Please design the lid for the bolt pocket in a robot arm's hub. The pocket is a 62 mm bore with a 0.5 mm lead-in. It opens in a flat face 88 mm across, and the bolt heads lie more than 40 mm below that face. Six M3 threads, 8 mm deep, stand in the face on a 69 mm circle about the bore's axis.

The arm is hosed down every day and the pocket must stay dry, to IP67. The lid swings with the arm, so it should be light and offer nothing for dirt to catch on. It carries no load. Fitters take it off only to remove the arm. The hub is painted black aluminium. 1500 needed a year.

The first question is where the seal can go. Between the 62 mm bore and the M3 threads the face has only 2 mm, too narrow for a face groove. I therefore seal on a spigot: 61.96 mm across and 6 mm long, with a groove 2.1 mm wide for a 1.5 mm O-ring. The groove leaves 1.15 mm to the bore, so the ring is squeezed by 23%. All screws then lie outside the seal and need none of their own.

The lid is turned from 6061 bar, because spigot, groove and disc all share one axis. The disc is 88 mm across like the hub's face and 3 mm thick, with a 1 mm chamfer. That is enough to sink the heads of six countersunk M3 flush, so no head stands proud to catch dirt. The whole lid weighs about 61 g. A solid spigot would make it 34 g heavier, so a recess 52 mm across and 6 mm deep is turned into the spigot from inside. It leaves 3.8 mm of wall behind the groove and the full 3 mm of disc. It is painted black to match the hub, but spigot and groove are masked: the spigot has only 0.02 mm of play on each side, and a coat of paint is thicker than that.

Fitters also need a way to get the lid off. The ring grips the bore, and the rim lies flush with the hub's, so they have nothing to pull or lever on. The disc therefore has two M3 threads right through, opposite each other on the 69 mm circle and midway between screw holes. Two screws M3 x 10 turned in there push against the hub's face. They reach 7 mm beyond the disc, so they lift the 6 mm spigot right out. These threads too lie outside the seal; set screws M3 x 3 keep dirt out of them meanwhile. Both threads are plugged while the lid is painted.

The model, in CadQuery:

```python
"""Hub cover."""

import math
import cadquery as cq

FIT = 0.04                       # comes off each pilot
LEAD = 0.5                       # lead-in chamfer
CLEAR = {3: 3.4, 4: 4.5, 5: 5.5, 6: 6.6}
SUNK_HEAD = 2.24                 # ISO 10642, in diameters


def circle_of(pcd, count, start=0):
    return [(pcd / 2 * math.cos(math.radians(start + 360 * k / count)), pcd / 2 * math.sin(math.radians(start + 360 * k / count))) for k in range(count)]


THIN_CORD = dict(cord=1.5, width=2.1, depth=1.15)
HUB_END_D = 88
HUB_ROOM_D = 62
HUB_RING, HUB_SPIGOT_L = dict(d=61, **THIN_CORD), 6  # on the cover's spigot
HUB_RECESS_D = 52                # lightens the spigot, over its whole length
HUB_COVER_T = 3
HUB_COVER_EDGE = 1
HUB_SCREWS = circle_of(69, 6, 30)
HUB_JACKS = circle_of(69, 2)     # M3 right through: screws turned in here push the lid off


spigot, floor = (HUB_ROOM_D - FIT) / 2, HUB_ROOM_D / 2 - HUB_RING["depth"]
near, far = ((side * HUB_RING["width"] - HUB_SPIGOT_L) / 2 for side in (-1, 1))
cover = (
    cq.Workplane("XZ")
    .polyline([
        (0, 0), (HUB_RECESS_D / 2, 0), (HUB_RECESS_D / 2, -HUB_SPIGOT_L),
        (spigot - LEAD, -HUB_SPIGOT_L), (spigot, -HUB_SPIGOT_L + LEAD),
        (spigot, near), (floor, near), (floor, far), (spigot, far), (spigot, 0),
        (HUB_END_D / 2, 0), (HUB_END_D / 2, HUB_COVER_T - HUB_COVER_EDGE),
        (HUB_END_D / 2 - HUB_COVER_EDGE, HUB_COVER_T), (0, HUB_COVER_T),
    ])
    .close()
    .revolve(360, (0, 0, 0), (0, 1, 0))
)
cover = (
    cover.faces(">Z").workplane(origin=(0, 0, HUB_COVER_T))
    .pushPoints(HUB_SCREWS)
    .cskHole(CLEAR[3], SUNK_HEAD * 3, 90)
)
cover = (
    cover.faces(">Z").workplane(origin=(0, 0, HUB_COVER_T))
    .pushPoints(HUB_JACKS)
    .hole(3)  # tapped M3
)

result = cover
```
